- A pair of these levers guides the joint between the bucket cylinder and the bucket's link on a 1:14 excavator. One lies on each side of the stick.
- Two 6 mm pins pass through both levers. Their axes are 61.9 mm apart.
- The stick is 30 mm wide between the levers. The pins' heads and washers face each other 39.2 mm apart.
- The lower pin turns in the stick; the upper one carries cylinder and link.
- Motion: about 108 degrees, slow.
- Load: the cylinder pushes with 530 N. At full curl this pulls the pair with 560 N along their length, 280 N each.
- Soil and stones get in between.
- 200 a year are needed.

At its highest load each lever is a flat tension strap, so I laser-cut it from 4 mm S235 plate. The 6 mm holes are drilled in a jig, because their distance sets the bucket's travel and both levers must match.

The space on each side is (39.2 − 30) / 2 = 4.6 mm. A 4 mm plate leaves 0.6 mm for paint and dirt. It bears on the pin with 280 / (6 × 4) = 12 MPa.

The ends are rounded and about 14 mm wide at the holes. There 7.9 x 4 mm of steel is left beside the pin, at 9 MPa the most loaded section. The sides curve in to a waist of about 9 mm, 36 mm² of full section, so the slimmer middle is no weaker than the ends.

The part in CadQuery (millimetres):

```python
"""Rocker."""

import math
import cadquery as cq

PIN = 6
ROCKER_PIVOT = (145, 1)
ROCKER_END = (113, 54)

end = math.dist(ROCKER_PIVOT, ROCKER_END)
slope = math.atan2(7.6 - 4, end / 2 + 7)

# distance from each sharp corner to where its arc begins
corner = 6.8 * math.tan(math.pi / 4 + slope / 2)
waist = 100 * math.tan(slope)

# where the arcs meet the sides
z_end = 7.6 - corner
x_corner, z_corner = corner * math.cos(slope) - 7, 7.6 - corner * math.sin(slope)
x_waist, z_waist = waist * math.cos(slope), 4 + waist * math.sin(slope)

result = (
    cq.Workplane("XZ", origin=(0, 2, 0))
    .moveTo(-7, -z_end)
    .lineTo(-7, z_end)
    .tangentArcPoint((x_corner, z_corner), relative=False)
    .lineTo(end / 2 - x_waist, z_waist)
    .tangentArcPoint((end / 2 + x_waist, z_waist), relative=False)
    .lineTo(end - x_corner, z_corner)
    .tangentArcPoint((end + 7, z_end), relative=False)
    .lineTo(end + 7, -z_end)
    .tangentArcPoint((end - x_corner, -z_corner), relative=False)
    .lineTo(end / 2 + x_waist, -z_waist)
    .tangentArcPoint((end / 2 - x_waist, -z_waist), relative=False)
    .lineTo(x_corner, -z_corner)
    .tangentArcPoint((-7, -z_end), relative=False)
    .close()
    .pushPoints([(0, 0), (end, 0)])
    .circle(PIN / 2)
    .extrude(4)
)
```
